- Guides the tip of a flat steel spring on a saxophone's tube, under a rocking key.
- The spring is 3.5 mm wide and 0.3 or 0.4 mm thick. It is held at its other end by a single screw, so it can swivel.
- Its tip slides up to 0.9 mm along the tube as the key moves, pressing with up to about 6 N.
- The tube is 0.8 mm brass and must not be worn.
- One design for four places, where the tube's outside radius runs from 11.4 to 15.0 mm.
- The key comes down to 3 mm above the wall.
- Greased at assembly; damp.
- 1,200 a year.

A steel tip rubbing on a 0.8 mm tube would in time cut a groove, so the tip gets a floor of its own, 1.2 mm thick at the middle. Cheeks on both sides stop the spring from swivelling on its one screw. The channel is 3.9 mm wide, 0.2 mm clear of the spring on each side.

The section is the same all along, so it is laser-cut from 3 mm C260 brass plate and laid on its side. Three millimetres of length covers the 0.9 mm slide with room for setting error. The cheeks end 2.2 mm above the wall, under the key's 3 mm.

To serve four places with one part, the foot is cut to a 15.1 mm radius, just over the largest. On the smallest tube the 6.3 mm wide foot stands off by 0.11 mm at its edges, which solder fills.

CAD program (CadQuery, mm):

```python
"""Spring cradle."""

import cadquery as cq

CUT_PLAY = 0.2
LEAF_W = 3.5
CRADLE_L = 3
CRADLE_WALL = 1.2
CRADLE_H = 2.2
CRADLE_R = 15.1


def cradle():
    """A channel on a curved foot; the spring lies along z."""
    slot = LEAF_W + 2 * CUT_PLAY
    body = cq.Workplane("XY").box(slot + 2 * CRADLE_WALL, 2 * CRADLE_H, CRADLE_L)
    channel = (
        cq.Workplane("XY", origin=(0, CRADLE_WALL, 0))
        .box(slot, CRADLE_H, CRADLE_L, centered=(True, False, True))
    )
    foot = (
        cq.Workplane("XY", origin=(0, -CRADLE_R, 0))
        .circle(CRADLE_R)
        .extrude(CRADLE_L / 2, both=True)
    )
    return body.cut(channel).cut(foot)


result = cradle()
```
